Each rope of a child's swing hangs from a steel U-bolt under a beam. The rope must not rub on steel, so a link is needed between the two.

- The U-bolt is 8 mm rod. Its bow has an inside radius of 16 mm, and its legs are 32 mm apart inside.
- There is 26 mm free above the bow's inner surface.
- The link swings at least 45° each way about the bow.
- An 8 mm braided rope is tied to it with a hitch that a parent can loosen to reset the seat height. The rope's covered end, 16 mm across, must pass through.
- Pull per rope is 220 N, rising to 350 N at the bottom of a hard swing.
- Sun, rain and grit.
- 80,000 a year.

Wear matters more than strength here, so I choose a UV-stabilised PA6, which runs well on zinc-plated rod and is slow to turn brittle in the sun, and injection-mould it as a figure of eight. Two 18 mm bores stand 45 mm apart: the upper one rides on the bow and the lower one lets the rope's 16 mm end through. The 24 mm waist between them gives the hitch something to wrap round.

The bow is curved, so a straight bore would ride on its edges. Mine is crowned to a radius of about 12 mm, tighter than the bow's 16 mm, and the link settles on the middle of the bore. For the rope the crown is not enough. It turns only 30° before it meets the face, so where the loaded rope bends down out of the lower bore, the other 60° would fall on a bare edge; the hitch would cross bare edges at the waist too. So I round both mouths of the lower bore and the whole outer edge of each face to 2 mm; left sharp, they would chafe the rope.

The piece is 12 mm thick, and solid it would sink and cool slowly. I pocket both faces down to a 3 mm web, with a 3 mm outer rim and rings round the bores that are 4 mm thick at the crown. The sides have 2° of draft from a middle parting line.

The model, in CadQuery:

```python
"""Rope eye. A figure of eight in the xy plane, with crowned bores; the U-bolt's bore is at the origin."""

import math

import cadquery as cq

DRAFT = 1
EYE_R, EYE_BORE, EYE_PITCH, EYE_T, EYE_WAIST, EYE_RIM = 19, 18, 45, 12, 24, 3
WAIST_FILLET = 8
ROPE_EDGE_R = 2  # on the edges that the rope bends over

bores = [(0, 0), (0, -EYE_PITCH)]


def outline(z):
    """The figure of eight at height z, its waist blended into the eyes."""
    x = EYE_WAIST / 2
    # centre of the upper right fillet, and where it touches the eye
    fx = x + WAIST_FILLET
    fy = -math.sqrt((EYE_R + WAIST_FILLET) ** 2 - fx**2)
    tx, ty = (c * EYE_R / (EYE_R + WAIST_FILLET) for c in (fx, fy))
    return (
        cq.Workplane("XY", origin=(0, 0, z))
        .moveTo(-tx, ty)
        .threePointArc((0, EYE_R), (tx, ty))
        .tangentArcPoint((x, fy), relative=False)
        .lineTo(x, -EYE_PITCH - fy)
        .tangentArcPoint((tx, -EYE_PITCH - ty), relative=False)
        .threePointArc((0, -EYE_PITCH - EYE_R), (-tx, -EYE_PITCH - ty))
        .tangentArcPoint((-x, -EYE_PITCH - fy), relative=False)
        .lineTo(-x, fy)
        .tangentArcPoint((-tx, ty), relative=False)
        .close()
    )


bore = (
    cq.Workplane("XZ")
    .moveTo(0, -EYE_T / 2)
    .lineTo(EYE_BORE / 2 + 1.6, -EYE_T / 2)
    .threePointArc((EYE_BORE / 2, 0), (EYE_BORE / 2 + 1.6, EYE_T / 2))
    .lineTo(0, EYE_T / 2)
    .close()
    .revolve(360, (0, 0, 0), (0, 1, 0))
)

pocket = outline(EYE_T / 2).offset2D(-EYE_RIM).extrude((EYE_RIM - EYE_T) / 2, taper=2 * DRAFT)
bosses = (
    cq.Workplane("XY")
    .pushPoints(bores)
    .circle(EYE_BORE / 2 + EYE_RIM + 1)
    .extrude(EYE_T / 2, taper=2 * DRAFT)
)

part = (
    outline(0)
    .extrude(EYE_T / 2, taper=2 * DRAFT)
    .faces(">Z")
    .edges()
    .fillet(ROPE_EDGE_R)
    .cut(pocket)
    .union(bosses)
    .mirror("XY", union=True)
)
for x, y in bores:
    part = part.cut(bore.translate((x, y, 0)))

# the mouths of the lower bore are the inner edges of its ring's two faces
mouths = part.faces("<Z or >Z").faces("<Y").edges(cq.selectors.RadiusNthSelector(0))
result = mouths.fillet(ROPE_EDGE_R)
```
